Two cross beams of a roller-height conveyor frame must be held at a fixed distance, low down, by two ties.

- The beams are 80 mm wide, and their centre lines are 1,260 mm apart. Each tie passes under both, joined through a flat plate at each beam.
- The beams' undersides are 390 mm above the floor. Finished pallets travel above, so nothing may rise between the beams.
- One of the ties must also carry two motor cables, 10 mm thick, from the rear beam to the front, protected from boots and falling wood.
- People will step on the ties: 1,000 N in the middle.
- Dusty hall; 24 pieces a year.

The cables decide the section: a hollow tie is its own conduit. I take square tube 60 × 60 × 4 mm in S235, whose 52 mm inside passes two 10 mm cables with their bends. Both ties are alike, so either can be the one with cables.

It is sawn to 1,340 mm, which brings its ends flush with the beams' outer faces. Plastic plugs close the ends; those of the cable tie have a 36 mm hole. The joining plates are welded on top, so the tube itself needs no holes, and it is painted with them.

A man standing in the middle bends it with 1,000 × 1,260 / 4 = 315,000 N·mm. With a section modulus of about 14,500 mm³ that is 22 MPa, so the tube is far stronger than it must be.

CAD program (CadQuery, mm):

```python
"""Tie tube."""

import cadquery as cq

CHAIN_08B = (12.7, 8.51, 7.75, 15, 11.8, 7.2)
FRAME_TUBE = (60, 60, 4)
OUT_BEAM = (80, 140, 8)
OUT_FRONT = -2460
SCREW_OFF = 84
LINK_SPAN = 86 * CHAIN_08B[0]
OUT_REAR = OUT_FRONT + 2 * SCREW_OFF + LINK_SPAN


def tube(section, length):
    w, h, wall = section
    bore = (
        cq.Workplane("XY")
        .box(w - 2 * wall, length, h - 2 * wall)
        .edges("|Y")
        .fillet(wall)
    )
    return cq.Workplane("XY").box(w, length, h).edges("|Y").fillet(2 * wall).cut(bore)


def make_tie_tube():
    return tube(FRAME_TUBE, OUT_REAR - OUT_FRONT + OUT_BEAM[0])


result = make_tie_tube()
```
